Each leg of a 2.4 kg walking robot ends in a metal tongue. It needs a tip that grips smooth indoor floors at any lean of the leg.

- Tongue: 2 mm thick. It starts at a shoulder 8 mm wide and reaches 5.5 mm down from it.
- Its width is 4.6 mm for the first 2 mm, then steps out to barbs of 5.4 mm and narrows to 3.8 mm at the end, with rounded corners.
- The floor lies 8 mm below the shoulder when the leg stands upright.
- Load: up to 14 N, with sideways pull as the robot steps.
- The tip wears, so the user must be able to replace it without tools or glue.
- 2,400 a year plus spares.

Grip and a tool-free change both point to a soft cap that stretches over the barbs. I choose natural rubber, compression moulded. A blade in the upper half of the mould forms the pocket, and the rubber is soft enough to be pulled off it past the undercut.

The cap is 8 mm in diameter, like the shoulder, and 8 mm long. Its nose is a full 4 mm radius, so the contact looks the same however the leg leans.

The pocket follows the tongue but is 0.25 mm smaller on each side and on each face, which makes it 1.5 mm thick for a 2 mm tongue. That squeeze holds the foot in use, and the step behind the barbs catches it when the floor pulls.

Under the tongue 2.5 mm of rubber remains to wear. The tongue's end presses on it over 3.8 x 2 mm: 14 N / 7.6 mm² = 1.8 MPa, even before the shoulder takes its share.

CAD program (build123d, mm):

```python
"""Foot. A round-nosed rubber cap, tip at the origin, stretched over the leg's tongue and caught behind its barbs."""

from build123d import *

SHEET = 2
TONGUE_WIDTH, TONGUE_TIP, TONGUE_END, BARB_WIDTH, BARB_AT = 4.6, 3.8, 2.5, 5.4, 6
FOOT_D, FOOT_LENGTH = 8, 8
FOOT_SQUEEZE = 0.25  # on each side of the tongue


def rounded(corners):
    """A polygon of (x, y, corner radius)."""
    area = sum(a[0] * b[1] - b[0] * a[1] for a, b in zip(corners, corners[1:] + corners[:1]))
    with BuildSketch() as outline:
        Polygon(*[c[:2] for c in corners[::1 if area > 0 else -1]], align=None)
        for x, y, radius in corners:
            if radius:
                fillet(outline.vertices().sort_by_distance((x, y, 0))[0], radius)
    return outline.sketch


def left_and_right(corners):
    """The corners, then their mirror images about y."""
    return corners + [(-x, y, r) for x, y, r in corners[::-1]]


def tongue(inset=0):
    """One side of the barbed tongue, from its root to its tip."""
    corners = [(TONGUE_WIDTH, FOOT_LENGTH, 0), (TONGUE_WIDTH, BARB_AT, 0), (BARB_WIDTH, BARB_AT, 0), (TONGUE_TIP, TONGUE_END, 1.5)]
    return [(width / 2 - inset, y, radius) for width, y, radius in corners]


with BuildPart() as foot:
    with BuildSketch(Plane.XZ) as section:
        Rectangle(FOOT_D / 2, FOOT_LENGTH, align=Align.MIN)
        fillet(section.vertices().sort_by_distance((FOOT_D, 0, 0))[0], FOOT_D / 2 - 0.001)
    revolve(axis=Axis.Z)
    extrude(Plane.YZ * rounded(left_and_right(tongue(FOOT_SQUEEZE))), SHEET / 2 - FOOT_SQUEEZE, both=True, mode=Mode.SUBTRACT)

result = foot.part
```
